The hand turns a coffee mill by this grip, which spins on a fixed pin at the end of the crank. Measure heights from the crank's boss.

What it must do:
- Turn freely on a 6.9 mm steel pin, at 60 to 90 turns a minute.
- Fit between the boss, 12.4 mm across at its top, and the pin's head, 12 mm across, whose underside is at 23.8. Some end play must remain.
- Take 25 N sideways in use and 63 N when a bean jams, and 100 N straight down from a hand that leans on it.
- Sit well in the fingers and not slip, and look right on a premium mill.
- It never touches coffee.
- Yearly number: 200.

Since no coffee reaches it, the knob can be free-cutting C360 brass, which also runs well on a steel pin without a bush. It is turned from both ends, reamed, reeded and polished.

The bore is 7 mm, 0.1 mm over the pin. The knob is 23.5 mm high, which leaves 0.3 mm of end play under the pin's head. Its foot is 12.4 mm across, the same as the boss, and a leaning hand loads that ring with 100 N on 82 mm2, or 1.2 MPa.

The grip is a rim, 31.2 mm across, near the top, under a low dome whose flat middle takes the pin's head. Eighty reeds, 0.3 mm deep, keep fingers from slipping. Below the rim the body narrows to a neck with a wall of about 1.3 mm. This saves weight at the end of the crank and gives the fingers room under the rim.

CAD program (FreeCAD, mm):

```python
"""Knob."""

import math

import FreeCAD as App
import Part
from FreeCAD import Vector

KNOB_R = 15.6
KNOB_H = 23.5
KNOB = [(6, KNOB_H), (11, 22.4, 15), (15, 20.6), (15, 20.2), (KNOB_R, 19.8, 1), (KNOB_R, 17, 1.5), (4.7, 15, 3), (5.1, 7, 30), (6.2, 0)]
REEDS, REED_D, REED_DEPTH = 80, 1, 0.3
PIN_D = 7


def section(*profile):
    """A closed profile as a face in the XZ plane."""
    points = [Vector(p[0], 0, p[1]) for p in profile]
    edges = []
    last = points[-1]
    for i, p in enumerate(profile):
        corner = points[i]
        if len(p) > 2:
            radius = p[2]
            back = (points[i - 1] - corner).normalize()
            ahead = (points[i + 1] - corner).normalize()
            inward = (back + ahead).normalize()
            half = back.getAngle(ahead) / 2
            start = corner + back * (radius / math.tan(half))
            middle = corner + inward * (radius / math.sin(half) - radius)
            end = corner + ahead * (radius / math.tan(half))
            edges.append(Part.LineSegment(last, start).toShape())
            edges.append(Part.Arc(start, middle, end).toShape())
            last = end
        else:
            edges.append(Part.LineSegment(last, corner).toShape())
            last = corner
    return Part.Face(Part.Wire(edges))


axis = Vector(0, 0, 1)
knob = section((0, KNOB_H), *KNOB, (0, 0)).revolve(Vector(0, 0, 0), axis, 360)

pin = Part.makeCylinder(PIN_D / 2, KNOB_H)
reed = Part.makeCylinder(REED_D / 2, KNOB_H, Vector(KNOB_R - REED_DEPTH + REED_D / 2, 0, 0))
reeds = [reed.rotated(Vector(0, 0, 0), axis, i * 360 / REEDS) for i in range(REEDS)]

knob = knob.cut([pin] + reeds)

result = knob
Part.show(result)
```
